This part carries the live metal of a 50 A shunt on an earthed panel, held by two M5 pan-head screws 100 mm apart. Measured from the midpoint between them, two copper plates, 23 long, 20 wide and 4 thick, are centred at x = ±28, each with an M3 thread through its centre. M5 screw tips project up to 1.7 mm below the plates at x = ±33.5, y = -5, and M4 tips up to 2.1 mm at x = ±22.5, y = +5.

A strip 10.4 wide joins the plates, its underside 1.5 mm above theirs, with solder standing slightly proud where it enters them. It may reach 175 °C in 60 °C air. Terminal screws put 2 N m on a plate, and cables pull 90 N lengthwise. Live metal must stay 3 mm from the panel, and the plates' undersides at most 11 mm above it. Room is 135 x 28 mm; 100,000 are needed a year.

The part must insulate beside a hot strip and keep its shape, so it is injection moulded in phenolic, with 2° of draft and a cored underside.

Each plate is held by an M3 x 6 screw from below. Its live head sits in a 7 mm well, under 2 mm of phenolic. With a 0.4 washer and a 2.4 head, a seat 9 mm high leaves 4.2 mm of air to the panel.

One central screw cannot be trusted against 2 N m, so ridges 1 mm high stand 23.2 apart at the plate ends. The inner ridges are open for 13 mm to clear the solder. Between the seats the top drops 1 mm, which leaves 2.5 mm of air under the strip.

Blind pockets 3 deep take the screw tips, with at least 0.9 to spare. The panel screws sit in 11 mm counterbores, 4 deep. A 1 mm relief leaves two end feet, so a slight bow in the middle cannot make the base rock. The thinnest walls, about 1.2 mm between wells and pockets, need watching in moulding.

CAD program (FreeCAD, mm):

```python
"""Base."""

from math import copysign, radians, tan

import FreeCAD as App
import Part
from FreeCAD import Vector

BASE_L, BASE_W, BASE_H, CORNER_R = 120, 24, 8, 4.5
DRAFT, EDGE_R = 2, 0.5
RELIEF_L, RELIEF_H, RELIEF_SLOPE = 69, 1, 60
SEAT_H, SEAT_R = 1, 0.3
RIDGE_L, RIDGE_W, RIDGE_H = 22, 1.5, 1  # ridges beside both ends of each plate, which stop it turning
RIDGE_PLAY, RIDGE_GAP = 0.1, 13  # play at each plate end; opening in the inner ridges for the solder joints
MOUNT_PITCH, MOUNT_D, CBORE_D, CBORE_DEPTH = 100, 5.5, 11, 4  # panel face: two M5 screws, holes to ISO 273 medium
WALL, WEB_W, RIB_PITCH, HOLLOW_R = 2, 8, 18, 1  # cored and ribbed underside
POCKET_D, POCKET_DEPTH, CORE_D = 6, 3, 5  # blind pockets for the terminal screws' tips, cored from below
WELL_D, FIX_GRIP = 7, 2  # wells that keep the live fixing screws off the panel
FIX_HOLE_D = 3.8  # wide enough that a plate meets its ridges before its screw meets the hole
SPAN = 33
PLATE_L = 23
TERMINAL_DX = 5.5
TERMINAL_DY = 5
SLOPE = tan(radians(DRAFT))
SEAT_Z = BASE_H + SEAT_H
PLATE_X = (SPAN + PLATE_L) / 2
NEST_L = PLATE_L + 2 * RIDGE_PLAY
SIDES = (-1, 1)
MOUNTS = [(side * MOUNT_PITCH / 2, 0) for side in SIDES]
SEATS = [(side * PLATE_X, 0) for side in SIDES]
CURRENTS = [(side * (PLATE_X + TERMINAL_DX), -TERMINAL_DY) for side in SIDES]
SENSES = [(side * (PLATE_X - TERMINAL_DX), TERMINAL_DY) for side in SIDES]


def outline(x, z, length, width, radius=0):
    """Rectangle centred on (x, 0) at height z, with rounded corners if a radius is given."""
    a, b = length / 2 - radius, width / 2 - radius
    corners = [Vector(x + a, b, z), Vector(x - a, b, z), Vector(x - a, -b, z), Vector(x + a, -b, z)]
    if not radius:
        return Part.makePolygon(corners + corners[:1])
    arcs = [Part.makeCircle(radius, corner, Vector(0, 0, 1), 90 * i, 90 * (i + 1))
            for i, corner in enumerate(corners)]
    edges = []
    for arc, following in zip(arcs, arcs[1:] + arcs[:1]):
        edges += [arc, Part.makeLine(arc.Vertexes[-1].Point, following.Vertexes[0].Point)]
    return Part.Wire(edges)


def drafted_block(x, z, height, length, width, radius=0, slope=SLOPE):
    """Block on the given outline, narrowing upwards by the slope."""
    inset = height * slope
    top_radius = radius - inset if radius else 0
    return Part.makeLoft([outline(x, z, length, width, radius),
                          outline(x, z + height, length - 2 * inset, width - 2 * inset, top_radius)], True, True)


def round_top(shape, radius):
    """Fillet all edges of the top face."""
    top = max(v.Z for v in shape.Vertexes)
    return shape.makeFillet(radius, [e for e in shape.Edges if e.CenterOfMass.z > top - 0.001])


def cavities(z):
    """Outlines at height z of the two cavities between the right rib and the right end."""
    inset = z * SLOPE
    left, right = (RIB_PITCH + WALL) / 2 + inset, BASE_L / 2 - WALL - inset
    side = BASE_W / 2 - WALL - inset
    web = WEB_W / 2 + inset
    mount, seat = Vector(*MOUNTS[-1], z), Vector(*SEATS[-1], z)
    bosses = [
        Part.makeCylinder(CBORE_D / 2 + WALL + inset, BASE_H, mount),
        Part.makeBox((BASE_L - MOUNT_PITCH) / 2, 2 * web, BASE_H, mount - Vector(0, web, 0)),
        # Turned so that the cylinder's seam lies inside a terminal boss
        Part.makeCylinder(WELL_D / 2 + WALL + inset, BASE_H, seat).rotated(seat, Vector(0, 0, 1), 135),
    ]
    r = POCKET_D / 2 + WALL + inset
    for x, y in (CURRENTS[-1], SENSES[-1]):
        start, end = Vector(x - r, y, z), Vector(x + r, y, z)
        arc = Part.Arc(start, Vector(x, y - copysign(r, y), z), end).toShape()
        sides = Part.makePolygon([end, Vector(x + r, 3 * y, z), Vector(x - r, 3 * y, z), start])
        bosses.append(Part.Face(Part.Wire([arc] + sides.Edges)).extrude(Vector(0, 0, BASE_H)))
    space = Part.makeBox(right - left, 2 * side, BASE_H, Vector(left, -side, z)).cut(bosses)

    wires = []
    for solid in sorted(space.Solids, key=lambda s: s.CenterOfMass.x):
        # All upright edges but those where a terminal boss's round end runs smoothly into its sides
        corners = [e for e in solid.Edges
                   if e.BoundBox.ZLength > 1 and abs(abs(e.CenterOfMass.y) - TERMINAL_DY) > 0.01]
        solid = solid.makeFillet(HOLLOW_R - inset, corners)
        wires.append(min(solid.Faces, key=lambda f: f.CenterOfMass.z).OuterWire)
    return wires


base = round_top(drafted_block(0, 0, BASE_H, BASE_L, BASE_W, CORNER_R), EDGE_R)

# Seats, flush with the sides
foot = BASE_H - EDGE_R
seats = [round_top(drafted_block(x, foot, SEAT_Z - foot, PLATE_L, BASE_W - 2 * foot * SLOPE), SEAT_R)
         for x, _ in SEATS]

# Ridges: a block over each seat, cut down to the seat for the plate and to the top face under the strip
gap = drafted_block(0, BASE_H, SEAT_H + RIDGE_H, 2 * PLATE_X, RIDGE_GAP, slope=-SLOPE)
ridges = []
for x, _ in SEATS:
    ridge = drafted_block(x, BASE_H, SEAT_H + RIDGE_H, NEST_L + 2 * RIDGE_W, RIDGE_L, EDGE_R)
    ridge = round_top(ridge.cut(gap), SEAT_R)
    ridges.append(ridge.cut(drafted_block(x, SEAT_Z, RIDGE_H, NEST_L, BASE_W, slope=-SLOPE)))
base = base.multiFuse(seats + ridges).removeSplitter()

# Hollow underside: bosses round the holes, tied to the walls, and two cross ribs
roof = BASE_H - WALL
hollow = [round_top(drafted_block(0, 0, roof, RIB_PITCH - WALL, BASE_W - 2 * WALL, HOLLOW_R), EDGE_R)]
for low, high in zip(cavities(0), cavities(roof)):
    cavity = round_top(Part.makeLoft([low, high], True, True), EDGE_R)
    hollow += [cavity, cavity.mirror(Vector(0, 0, 0), Vector(1, 0, 0))]
base = base.cut(hollow)

# Counterbores and pockets from above; mounting holes, cores and wells from below
floor = BASE_H - CBORE_DEPTH
for z, places, d, depth in [(BASE_H, MOUNTS, CBORE_D, -CBORE_DEPTH),
                            (SEAT_Z, CURRENTS + SENSES, POCKET_D, -POCKET_DEPTH),
                            (0, MOUNTS, MOUNT_D + 2 * floor * SLOPE, floor),
                            (0, CURRENTS + SENSES, CORE_D, SEAT_Z - POCKET_DEPTH - WALL),
                            (0, SEATS, WELL_D, SEAT_Z - FIX_GRIP)]:
    base = base.cut([Part.makeCone(d / 2, d / 2 - abs(depth) * SLOPE, abs(depth),
                                   Vector(x, y, z), Vector(0, 0, copysign(1, depth)))
                     for x, y in places])
base = base.removeSplitter()
rims = [e for e in base.Edges
        if isinstance(e.Curve, Part.Circle) and abs(e.Curve.Radius - CBORE_D / 2) < 0.001
        and abs(e.CenterOfMass.z - BASE_H) < 0.001]
base = base.makeFillet(SEAT_R, rims)
base = base.cut([Part.makeCylinder(FIX_HOLE_D / 2, SEAT_Z + RIDGE_H, Vector(x, y, 0)) for x, y in SEATS])

# Relief between the feet
half = RELIEF_L / 2
half_top = half - RELIEF_H / tan(radians(RELIEF_SLOPE))
relief = Part.Face(Part.makePolygon([Vector(-half, -BASE_W, 0), Vector(half, -BASE_W, 0),
                                     Vector(half_top, -BASE_W, RELIEF_H), Vector(-half_top, -BASE_W, RELIEF_H),
                                     Vector(-half, -BASE_W, 0)]))
base = base.cut(relief.extrude(Vector(0, 2 * BASE_W, 0)))

result = base.removeSplitter()
Part.show(result)
```
